Steering a wheel unit takes a pinion that rolls inside a fixed ring of 218 teeth, module 2, with its axis 182 mm from the ring's centre. Heights count from the shaft's shoulder. The ring's teeth reach up to 15.5. The shaft is 13 mm across and 19 long, with a 5 × 5 × 16 mm key and an M4 thread in its end. A mounting block lies 0.5 mm below the shoulder. The gearbox gives up to 28 N m in either direction, at 75 rpm, and reverses all day, so the pinion mustn't work loose on its shaft. It has to come off again for service, with the ring in place round it. Grease and indoor dust; 300 a year.

The centre distance asks for 218 - 182 = 36 teeth, which makes the pinion 76 mm across. The toothed part is 14 mm wide and stays within the ring's teeth. At 28 N m the tooth force is 28 / 0.036 = 778 N, or 56 N per mm of width.

Constant reversing would hammer a sliding fit. The bore is therefore ground to 12.99 mm, 0.01 under the shaft, and the key carries the torque. Warmed to 150 °C the bore grows by about 0.02 mm, so the pinion slides on by hand.

A 30 mm hub continues to 19.5 mm, half a millimetre past the shaft's end, so a washer and the M4 screw press on the pinion and not on the shaft. No puller's claws fit behind it, with the block so close. Two M5 threads through the web let a puller draw it off.

It is hobbed from 16MnCr5 and case-hardened against wear.

The part in FreeCAD (millimetres):

```python
"""Pinion."""

import math
import FreeCAD as App
import Part
from FreeCAD import Vector

LEAD_IN = 0.5
TIGHT = 0.01  # off the diameter of the pinion's bore
SLEW_MODULE = 2
PINION_TEETH = 36
SLEW_BACKLASH = 0.16
GEARBOX_SHAFT = 13
GEARBOX_REACH = 19
PINION_W = 14
PINION_KEY = (5, 5, 16)
PINION_KEYWAY = 8.8
KEYWAY_R = 0.5
PINION_HUB_D = 30
PINION_L = GEARBOX_REACH + 0.5
PULLER_R = 22


def polar(r, angle):
    return r * math.cos(math.radians(angle)), r * math.sin(math.radians(angle))


def circle_of(r, angles):
    return [polar(r, a) for a in angles]


def spread(count, first=0):
    return [first + 360 * k / count for k in range(count)]


def broken(corners):
    """A profile's points; a third number on a corner is its chamfer."""
    points = []
    for k, (r, z, *edge) in enumerate(corners):
        if not edge:
            points.append((r, z))
            continue
        for other in (corners[k - 1], corners[(k + 1) % len(corners)]):
            way = math.dist((r, z), other[:2])
            points.append((r + (other[0] - r) * edge[0] / way, z + (other[1] - z) * edge[0] / way))
    return points


def half_section(corners):
    """The face that a turned piece is revolved from."""
    points = [Vector(r, 0, z) for r, z in broken(corners)]
    return Part.Face(Part.makePolygon(points + points[:1]))


def tooth(module, teeth, root, tip, thicker):
    """One flank of a 20 degree involute tooth from root to tip, as (radius, degrees off the tooth's middle)."""
    pressure = math.radians(20)
    base = module * teeth / 2 * math.cos(pressure)
    involute = lambda angle: math.tan(angle) - angle
    half = lambda r: math.degrees((math.pi / 2 + thicker / module) / teeth + involute(pressure) - involute(math.acos(base / max(r, base))))
    start = max(root, base)
    return [(r, half(r)) for r in (root, start, 0.6 * start + 0.4 * tip, tip)]


def gear(module, teeth, root, tip, thicker):
    """A toothed outline, with a tooth's middle on the x axis."""
    flank = tooth(module, teeth, root, tip, thicker)
    edges = []
    for middle in spread(teeth):
        rising, falling = ([Vector(*polar(r, middle + side * a), 0) for r, a in flank] for side in (-1, 1))
        following = Vector(*polar(root, middle + 360 / teeth - flank[0][1]), 0)
        edges += [
            Part.makeLine(rising[0], rising[1]),
            Part.Arc(*rising[1:]).toShape(),
            Part.makeLine(rising[3], falling[3]),
            Part.Arc(falling[3], falling[2], falling[1]).toShape(),
            Part.makeLine(falling[1], falling[0]),
            Part.makeLine(falling[0], following),
        ]
    return Part.Face(Part.Wire(edges))


def tip_r(module, teeth):
    return module * (teeth / 2 + 1)


PINION_R, PINION_BORE_R, PULLER_HOLES = tip_r(SLEW_MODULE, PINION_TEETH), (GEARBOX_SHAFT - TIGHT) / 2, circle_of(PULLER_R, (90, 270))
PINION_PROFILE = [(PINION_BORE_R, 0, LEAD_IN), (PINION_R, 0, LEAD_IN), (PINION_R, PINION_W, LEAD_IN), (PINION_HUB_D / 2, PINION_W, 1), (PINION_HUB_D / 2, PINION_L, LEAD_IN), (PINION_BORE_R, PINION_L, LEAD_IN)]

# The blank's seam lies in a gap between two teeth
section = half_section(PINION_PROFILE).rotated(Vector(0, 0, 0), Vector(0, 0, 1), 180 / PINION_TEETH)
blank = section.revolve(Vector(0, 0, 0), Vector(0, 0, 1), 360)

outline = gear(SLEW_MODULE, PINION_TEETH, SLEW_MODULE * (PINION_TEETH / 2 - 1.25), PINION_R + 0.1 * SLEW_MODULE, -SLEW_BACKLASH)
pinion = blank.common(outline.extrude(Vector(0, 0, PINION_L)))

keyway = Part.makeBox(PINION_KEYWAY, PINION_KEY[0], PINION_L, Vector(0, -PINION_KEY[0] / 2, 0))
corners = [e for e in keyway.Edges if e.BoundBox.ZLength > PINION_L / 2 and e.CenterOfMass.x > PINION_KEYWAY / 2]
keyway = keyway.makeFillet(KEYWAY_R, corners)
pullers = [Part.makeCylinder(5 / 2, PINION_W, Vector(x, y, 0)) for x, y in PULLER_HOLES]
pinion = pinion.cut([keyway] + pullers)

result = pinion
Part.show(result)
```
